A 400 g battery pack in a floor robot must not rattle or hit the roof of its well when the robot drops off a sill. The pack is pushed up from below and held by a hatch; its top is two rows of round cells, with crowns 18.5 mm apart and 131 mm long, and the flat roof lies 1.0 mm above them. Design the cushion between the two: it must stay clear of a connector in the roof that begins 62 mm from the middle of the well, and 200,000 a year are needed.

The gap is only 1.0 mm, so the cushion must be soft and a little thicker than the gap. I take foam 1.5 mm thick. The cells squeeze it by a third, which holds the pack down on the hatch without making the hatch hard to close.

It is a plain rectangle, 100 x 30 mm. The width covers both crowns, which lie 9.25 mm either side of the middle, with almost 6 mm to spare beyond each. The length supports most of the pack and ends 12 mm short of the connector. The corners have a radius of 2 mm.

A flat shape like this is cut from sheet with a steel-rule die. The tool is cheap, and there is no reason to mould anything.

Plain foam would have nothing to hold it to the roof: it would fall out when the pack is changed, or slide the 12 mm to the connector as a pack is pushed in. I therefore choose sheet with an adhesive backing on one face, about 0.1 mm thick and counted in the 1.5 mm, and the cushion is stuck to the middle of the roof before the pack goes in. The foam itself is then 1.4 mm thick, and the cells squeeze it by 0.5 mm, a little over a third.

The model, in CadQuery:

```python
"""Battery pad."""

import cadquery as cq

# with the adhesive backing, which is on the upper face
result = (
    cq.Workplane("XY")
    .rect(100, 30)
    .extrude(1.5)
    .edges("|Z")
    .fillet(2)
)
```
